- One of two runners on which a 20.9 kg aircraft stands and lands. Datum: its middle, x along its length.
- Two leg fittings slide over it to x = ±57 mm. Each is 38 mm long with a 20.2 mm bore, is bonded, and takes a 2 mm pin across the runner.
- A foam foot, 100 mm long with a 19.4 mm bore, is pushed on at each end and rests on the ground. An end cap closes each end.
- A level landing at 1.5 m/s puts about 0.8 kN upward on each foot, by estimate. Nothing may stay bent.
- The folded aircraft must fit within 650 mm.
- Wet grass, grit. 400 a year.

Each end is a beam that sticks out from its leg fitting. With a length of 506 mm, the foot's middle is 203 mm from the centre and the fitting ends at 76 mm, so the lever is 127 mm.

The bores call for a 20 mm tube. With a 1 mm wall its section modulus is 270 mm³, and 0.8 kN gives about 375 MPa. 6061, with a yield near 275 MPa, would stay bent; 7075-T6 yields at about 500. So I saw the runner from drawn 7075 tube.

The only other cutting is a 2.1 mm hole across the tube at x = ±57 for each pin. It lies inside the bonded fitting and runs sideways, away from the top and bottom where bending stress is greatest. Bare 7075 pits in wet grass, so the runner is anodised after drilling. The ends stay plain for the feet and caps, and the length leaves ample room inside 650 mm.

The part in FreeCAD (millimetres):

```python
"""Skid."""

import FreeCAD as App
import Part
from FreeCAD import Vector

BOND = 0.1
LEG_D = 20
STRUT_X = 57
LEG_WALL = 1
SKID_L = 506
SKID_PIN_D = 2


def bore(shape, places, d, depth):
    """Round holes that start at each place and run along its -z."""
    holes = []
    for place in places:
        hole = Part.makeCylinder(d / 2, depth, Vector(0, 0, -depth))
        holes.append(hole.transformed(place.toMatrix()))
    return shape.cut(holes)


start = Vector(-SKID_L / 2, 0, 0)
along = Vector(1, 0, 0)
skid = Part.makeCylinder(LEG_D / 2, SKID_L, start, along)
skid = skid.cut(Part.makeCylinder(LEG_D / 2 - LEG_WALL, SKID_L, start, along))

# the pin holes run 1 mm past the tube on both sides
turn = App.Rotation(Vector(1, 0, 0), -90)
places = [App.Placement(Vector(x, LEG_D / 2 + 1, 0), turn) for x in (STRUT_X, -STRUT_X)]
skid = bore(skid, places, SKID_PIN_D + BOND, LEG_D + 2)

result = skid
Part.show(result)
```
